This link turns on a robot's waist reducer, carries the turret and encloses greased gears. Millimetres from its lower face on the waist axis; x forward.
- Reducer output: pilot Ø152 x 8; nine M12 on Ø184, at 90°, 210°, 330° and 16° either side; dowel 10 at 150°.
- Gear Ø146, z 53–73; its bearing Ø85 x 10 from z 78.
- Motor on z 105 at (0, −90): pilot Ø95, four M8 on Ø115; pinion Ø42, shaft to z 50.
- Turret on z 105: eight M10 on Ø280, 36, 72, 108 and 144° either side of −y; dowels 10 at (±140, 0).
- Cable sleeve Ø56 on axis, four M4 on Ø68; mast, M6 at (±44, 70); earth lead, M6 at (−80, 15).
- Stop dog: face x 118, z 53.5; M12 at y ±38, dowels 10 at y ±15; 38 kN sideways.
- Pointer 25 wide: y −120, M10 at z 15, 37.
- 4000 N m tilting; 200 yearly.

Most of these seats share one axis, so the piece is turned from 6061 bar and then milled. Solid bar also holds grease without the pores of a casting.

- A Ø256 barrel rises 67 to a Ø316 disc, 38 thick. The disc's rim lets the turret's M10 screws come up from below, their recesses 3 clear of the barrel.
- The gear room is Ø152, which leaves 3 round the gear. A Ø50 pocket beside it takes the pinion.
- The M12 heads lie 35 deep, so 90 mm screws clamp 70 of metal and enter the reducer by 20.
- Steps at the reducer, motor and sleeve seats take O-rings and close the grease room.
- The dog sits on a milled flat. Its blow presses the dowels, 14 deep, with 38,000 / (2 × 10 × 14) = 136 MPa, about half of the alloy's yield.

CAD program (CadQuery, mm):

```python
"""Neck. Its lower face lies at z = 225, on the waist axis."""

import math
import cadquery as cq

WAIST_PILOT, WAIST_OUT_R = 152, 92  # the waist reducer's output carries the neck
NECK_Z, NECK_D, DISC_Z, DISC_D, TURRET_Z, TURRET_BOLT_R = 225, 256, 292, 316, 330, 140
SLEEVE_D = 56
WAIST_MODULE, WAIST_TEETH, WAIST_GEAR_Z = 2, (71, 19), (278, 298)
WAIST_CENTRES = WAIST_MODULE * sum(WAIST_TEETH) / 2
DOG_R = 118
DOG_Z = 266
DOG_T = 25
DOG_FOOT = (100, 24)
POINTER = (25, 45, 82)
POINTER_R = 120
POINTER_SCREWS_Z = (240, 262)
MAST_Y = 50
MAST_FOOT = 32
MOTOR_PILOT, MOTOR_CIRCLE = 95, 115
PILOT_STEP = (2, 1.15)
PLAY, FIT = 0.04, 0.02  # on either side of the pointer; in the motor's pilot and the bearing's seat
SLOT_PLAY = 1  # a dowel that only clocks a piece, beside a pilot or a first dowel, lies in a slot with this much room toward it and away from it
BEARINGS = {"61813": (65, 85, 10)}  # bore, outside, width
SLIDING = {name: size[1] + FIT for name, size in BEARINGS.items()}
PITCH = {4: 0.7, 6: 1, 8: 1.25, 10: 1.5, 12: 1.75}
TAP_DRILL = {4: 3.3, 6: 5, 8: 6.8, 10: 8.5, 12: 10.2}
CLEARANCE = {10: 11, 12: 13.5}
COUNTERBORE = {10: 18, 12: 20}


def polar(radius, angle):
    return (radius * math.cos(math.radians(angle)), radius * math.sin(math.radians(angle)))


def ring(radius, count, start=0):
    return [polar(radius, start + 360 * k / count) for k in range(count)]


def radial(radius, angle, z):
    """The plane that looks outward from the z axis."""
    return cq.Workplane(cq.Plane((*polar(radius, angle), z), (0, 0, 1), (*polar(1, angle), 0)))


def turned(profile):
    """Revolves a profile of (diameter, z) about the z axis."""
    return cq.Workplane("XZ").polyline([(d / 2, z) for d, z in profile]).close().revolve(360, (0, 0, 0), (0, 1, 0))


def stepped(plane, points, mouth, mouth_depth, d, depth, tip):
    """Blind holes in two diameters with a conical end, down from a plane."""
    tool = turned([(0, 0), (mouth, 0), (mouth, -mouth_depth), (d, -mouth_depth), (d, -depth), (0, -depth - tip)]).val()
    return plane.pushPoints(points).eachpoint(lambda loc: tool.moved(loc), True)


def tapped(plane, points, size, depth):
    d = TAP_DRILL[size]
    return stepped(plane, points, size, depth, d, depth + 3 * PITCH[size], 0.18 * d)


def reamed(plane, points, d, depth):
    drill_d = d - 0.2  # the stock drill, which leaves a reamer its cut
    return stepped(plane, points, d, depth, drill_d, depth + 0.5, 0.3 * drill_d)


def plugged(plane, points, depth):
    """A grease way, tapped M8 at its mouth"""
    return stepped(plane, points, 8, 10, TAP_DRILL[8], depth, 0.18 * TAP_DRILL[8])


TURRET_BOLTS = [polar(TURRET_BOLT_R, -90 + side * a) for side in (1, -1) for a in (36, 72, 108, 144)]
TURRET_DOWELS = ring(TURRET_BOLT_R, 2)
WAIST_OUT_POINTS = [polar(WAIST_OUT_R, 90 + 120 * k + a) for k in range(3) for a in (-16, 0, 16)]
WAIST_DOWEL_ANGLE = 150
SLEEVE_POINTS = ring(34, 4, 45)

DECK_Z, GEAR_BEARING_Z, SLEEVE_SEAT = WAIST_GEAR_Z[1] + 5, WAIST_GEAR_Z[1] + 5, SLEEVE_D + 0.2
MAST_SCREWS, NECK_EARTH = [(x, MAST_Y + MAST_FOOT - 12) for x in (-44, 44)], (-80, 15)
BEARING_SEAT, BEARING_TOP = SLIDING["61813"], GEAR_BEARING_Z + 11
EDGE = 1  # chamfer on the square outside corners
NECK = [
    (WAIST_PILOT, NECK_Z + PILOT_STEP[1]),
    (WAIST_PILOT + 2 * PILOT_STEP[0], NECK_Z + PILOT_STEP[1]),
    (WAIST_PILOT + 2 * PILOT_STEP[0], NECK_Z),
    (NECK_D - 2 * EDGE, NECK_Z),
    (NECK_D, NECK_Z + EDGE),
    (NECK_D, DISC_Z),
    (DISC_D - 2 * EDGE, DISC_Z),
    (DISC_D, DISC_Z + EDGE),
    (DISC_D, TURRET_Z - EDGE),
    (DISC_D - 2 * EDGE, TURRET_Z),
    (SLEEVE_D + 2 * PILOT_STEP[0], TURRET_Z),
    (SLEEVE_D + 2 * PILOT_STEP[0], TURRET_Z - PILOT_STEP[1]),
    (SLEEVE_SEAT, TURRET_Z - PILOT_STEP[1]),
    (SLEEVE_SEAT, BEARING_TOP + EDGE),
    (SLEEVE_SEAT + 2 * EDGE, BEARING_TOP),
    (BEARING_SEAT, BEARING_TOP),
    (BEARING_SEAT, DECK_Z + EDGE),
    (BEARING_SEAT + 2 * EDGE, DECK_Z),
    (WAIST_PILOT, DECK_Z),
]
NECK_BORES = [
    (MOTOR_PILOT + 2 * PILOT_STEP[0], TURRET_Z - PILOT_STEP[1]),
    (MOTOR_PILOT + FIT, TURRET_Z - 4),
    (50, WAIST_GEAR_Z[0] - 6),
]  # the O-ring's step, the motor's pilot and the pinion's room

TOP = cq.Workplane("XY", origin=(0, 0, TURRET_Z))
MOTOR_SEAT = cq.Workplane("XY", origin=(0, -WAIST_CENTRES, TURRET_Z))
DISC_UNDERSIDE = cq.Workplane(cq.Plane((0, 0, DISC_Z), (1, 0, 0), (0, 0, -1)))
POINTER_SEAT = cq.Workplane("XZ", origin=(0, -POINTER_R, 0))
POINTER_POINTS = [(0, z) for z in POINTER_SCREWS_Z]
DOG_SEAT = cq.Workplane("YZ", origin=(DOG_R, 0, DOG_Z + DOG_T / 2))
DOG_SCREWS, DOG_DOWELS = ring(38, 2), ring(15, 2)

neck = turned(NECK)
for d, floor in NECK_BORES:
    neck = neck.cut(MOTOR_SEAT.circle(d / 2).extrude(floor - TURRET_Z))

# the pointer's groove and the dog's flat
groove_bottom, groove_top = NECK_Z - 10, DISC_Z - 1
pointer_groove = (
    POINTER_SEAT.moveTo(0, (groove_bottom + groove_top) / 2)
    .rect(POINTER[0] + 2 * PLAY, groove_top - groove_bottom)
    .extrude(10)
    .edges("|Y")
    .fillet(7.5)
)
dog_flat = DOG_SEAT.rect(DOG_FOOT[0] + 20, DOG_T + 1).extrude(12).edges("|X").fillet(7.5)
neck = neck.cut(pointer_groove).cut(dog_flat)

# screws to the waist's output, and to the turret from below
neck = (
    neck.copyWorkplane(TOP)
    .pushPoints(WAIST_OUT_POINTS)
    .cboreHole(CLEARANCE[12], COUNTERBORE[12], 35)
    .copyWorkplane(DISC_UNDERSIDE)
    .pushPoints([(x, -y) for x, y in TURRET_BOLTS])
    .cboreHole(CLEARANCE[10], COUNTERBORE[10], 10.5)
)

# the slot for the dowel that clocks the neck on the waist's output
waist_slot = (
    cq.Workplane("XY", origin=(0, 0, NECK_Z))
    .pushPoints([polar(WAIST_OUT_R, WAIST_DOWEL_ANGLE)])
    .slot2D(10 + 2 * SLOT_PLAY, 10, WAIST_DOWEL_ANGLE)
    .extrude(15)
)

neck = (
    neck.cut(waist_slot)
    .cut(tapped(MOTOR_SEAT, ring(MOTOR_CIRCLE / 2, 4, 45), 8, 17))
    .cut(reamed(TOP, TURRET_DOWELS, 10, 15))
    .cut(tapped(TOP, [*MAST_SCREWS, NECK_EARTH], 6, 14))
    .cut(tapped(TOP, SLEEVE_POINTS, 4, 9.5))
    .cut(tapped(POINTER_SEAT, POINTER_POINTS, 10, 24))
    .cut(tapped(DOG_SEAT, DOG_SCREWS, 12, 24))
    .cut(reamed(DOG_SEAT, DOG_DOWELS, 10, 15))
)
for angle, z in ((30, 258), (150, 280)):
    neck = neck.cut(plugged(radial(NECK_D / 2, angle, z), [(0, 0)], 53))

result = neck
```
